The carriage of a greenhouse irrigation machine has two side members, 40 mm wide and 500 mm apart between centres. This bar lies across their tops and is welded to them, to keep the frame square. One of the two bars in each machine also carries the rear of a drive box that weighs up to 30 kg and hangs on four M6 bolts. Two of these pass down through the bar, 180 mm to each side of its middle, and are tightened from above against the box's roof under it. A chain cover stands 271 mm from the middle, just outside one side member. The air is wet and carries fertiliser. We need 400 bars a year.

Strength hardly matters here. A quarter of the box is 74 N, acting 70 mm inside the side member's centre, which makes 5 N m. What counts is a wide seat for the welds and stiffness against racking, so I use 40 x 40 x 1.5 mm stainless tube.

It is sawn to 540 mm, flush with the outer faces of the side members. That gives a weld across their full width and stays 1 mm clear of the chain cover.

A bolt tightened through a 1.5 mm wall would dent it. The holes are therefore 6.6 mm in the lower wall and 10.5 mm in the upper one. A 10 mm spacer sleeve can drop in from above, stand on the lower wall and carry the bolt's force. Both bars are drilled alike in one jig, so they can't be mixed up.

The model, in FreeCAD:

```python
"""Cross bar. It runs along z, with the origin at its middle; +x is up on the machine."""

import FreeCAD as App
import Part
from FreeCAD import Vector

CLEAR = {3: 3.4, 4: 4.5, 5: 5.5, 6: 6.6, 8: 9, 10: 11}
SLEEVE = {6: 10, 8: 12, 10: 14}
SLEEVE_PLAY = 0.5
TUBE, TUBE_WALL, TUBE_R = 40, 1.5, 4
SIDE_X = 250
CROSS_BAR_L = 2 * SIDE_X + TUBE
BOX_BOLT_X = 180
X = Vector(1, 0, 0)
Z = Vector(0, 0, 1)


def drill(shape, d, points, along, length):
    """Holes of that length, centred on the points."""
    return shape.cut([Part.makeCylinder(d / 2, length, p - along * (length / 2), along) for p in points])


def pad(w, h, r, z0, z1):
    """A rectangle with round corners, extruded along z."""
    box = Part.makeBox(w, h, z1 - z0, Vector(-w / 2, -h / 2, z0))
    return box.makeFillet(r, [e for e in box.Edges if e.BoundBox.ZLength > (z1 - z0) / 2])


def square_tube(size, wall, r, z0, z1):
    outside = pad(size, size, r, z0, z1)
    return outside.cut(pad(size - 2 * wall, size - 2 * wall, r - wall, z0, z1))


def sleeved_holes(shape, size, d, heights, way=X):
    """Bolt holes across a tube on the z axis; on that side they are opened out for a sleeve."""
    shape = drill(shape, CLEAR[d], [Z * z for z in heights], way, 2 * size)
    return drill(shape, SLEEVE[d] + SLEEVE_PLAY, [Z * z + way * (size / 2) for z in heights], way, size)


length = CROSS_BAR_L

bar = square_tube(TUBE, TUBE_WALL, TUBE_R, -length / 2, length / 2)
bar = sleeved_holes(bar, TUBE, 6, (-BOX_BOLT_X, BOX_BOLT_X))

result = bar
Part.show(result)
```
